A pressure gauge has to stand clear above a turbine's inlet pipe, on a fitting that brings it the water. Below, the pipe's flat pad has an M20 × 1.5 thread 21 mm deep and, round it, a groove of 28 mm outside diameter with an O-ring; above, the gauge has an EN 837-1 M20 × 1.5 stem that seals on a 17 mm washer 20 mm down its socket, whose mouth is to stand 164 mm over the pad with the dial's centre 66 mm higher. It holds water at up to 20 bar in a damp room, must bear a 200 N pull at the dial by someone steadying himself, and 20 are needed a year.

Water stands inside and the room is damp, so I turn it from stainless steel 304 bar. One piece leaves no joint between pad and gauge.

The 49 mm foot covers the O-ring groove and seats square on the pad. From it the stem tapers to 22 mm, then widens to a 36 mm socket with 32 mm flats, so that a spanner can hold it while the gauge is tightened.

The bore is drilled from both ends: 12 mm from the top and 10 mm from below, meeting 55 mm above the pad. Neither drill goes much deeper than nine diameters, and the narrower hole leaves 3.8 mm of wall at the thread relief. That relief is the weakest section. If it took the whole pull alone, 200 N × 230 mm over a section modulus of 480 mm³ gives 96 MPa, about half the steel's yield.

The part in FreeCAD (millimetres):

```python
"""Standpipe."""

import math

import FreeCAD as App
import Part
from FreeCAD import Vector

SIDES = (-1, 1)
STANDPIPE_L = 164
PIPE_PITCH = 1.5
PIPE_TAIL = 18
PIPE_BORE = 12
TAIL_BORE = 10
STANDPIPE_D, PIPE_FOOT_D, PIPE_FOOT_T, PIPE_FOOT_H, PIPE_STEP = 22, 49, 9, 14, 55
SOCKET_D, SOCKET_L, SOCKET_FLATS, SOCKET_DEPTH, SOCKET_THREAD = 36, 44, 32, 20, 17.5  # M20x1.5 gauge socket, EN 837-1


def turned(profile):
    """Revolves corners (radius, z) or (radius, z, fillet) about the z axis."""
    return outline(profile).revolve(Vector(0, 0, 0), Vector(0, 0, 1), 360)


def outline(points):
    """A face in the XZ plane with corners (x, z) or (x, z, fillet)."""
    corners = [Vector(p[0], 0, p[1]) for p in points]
    edges = []
    start = corners[0]
    for i in range(1, len(points)):
        corner = corners[i]
        if len(points[i]) == 3:
            r = points[i][2]
            back = (corners[i - 1] - corner).normalize()
            ahead = (corners[(i + 1) % len(points)] - corner).normalize()
            half = back.getAngle(ahead) / 2
            setback = r / math.tan(half)
            first, last = corner + back * setback, corner + ahead * setback
            middle = corner + (back + ahead).normalize() * (r / math.sin(half) - r)
            edges.append(Part.LineSegment(start, first).toShape())
            edges.append(Part.Arc(first, middle, last).toShape())
            start = last
        else:
            edges.append(Part.LineSegment(start, corner).toShape())
            start = corner
    edges.append(Part.LineSegment(start, corners[0]).toShape())
    return Part.Face(Part.Wire(edges))


def bore(shape, d, z0, z1):
    return shape.cut(Part.makeCylinder(d / 2, z1 - z0, Vector(0, 0, z0)))


def flats(shape, across, z0, z1):
    for side in SIDES:
        x0 = min(side * across / 2, side * across)
        shape = shape.cut(Part.makeBox(across / 2, 2 * across, z1 - z0, Vector(x0, -across, z0)))
    return shape


def plug_tail(m, length):
    """The corners of a fine thread with its chamfer and relief, up to the shoulder at z = 0."""
    root, relief = m / 2 - 0.8 * PIPE_PITCH, -2 * PIPE_PITCH
    return [(0, -length), (root, -length), (m / 2, m / 2 - root - length), (m / 2, relief), (root, relief), (root, 0)]


socket = STANDPIPE_L - SOCKET_L
pipe = turned([*plug_tail(20, PIPE_TAIL), (PIPE_FOOT_D / 2, 0), (PIPE_FOOT_D / 2, PIPE_FOOT_T, 4), (STANDPIPE_D / 2, PIPE_FOOT_H), (STANDPIPE_D / 2, socket),
               (SOCKET_D / 2, socket + 3), (SOCKET_D / 2, STANDPIPE_L, 2), (0, STANDPIPE_L)])
pipe = flats(pipe, SOCKET_FLATS, socket, STANDPIPE_L)
pipe = bore(pipe, 20, STANDPIPE_L - SOCKET_THREAD, STANDPIPE_L)
pipe = bore(pipe, 20 - PIPE_PITCH, STANDPIPE_L - SOCKET_DEPTH, STANDPIPE_L)
pipe = bore(pipe, PIPE_BORE, PIPE_STEP, STANDPIPE_L)
pipe = bore(pipe, TAIL_BORE, -PIPE_TAIL, PIPE_STEP)

result = pipe.removeSplitter()
Part.show(result)
```
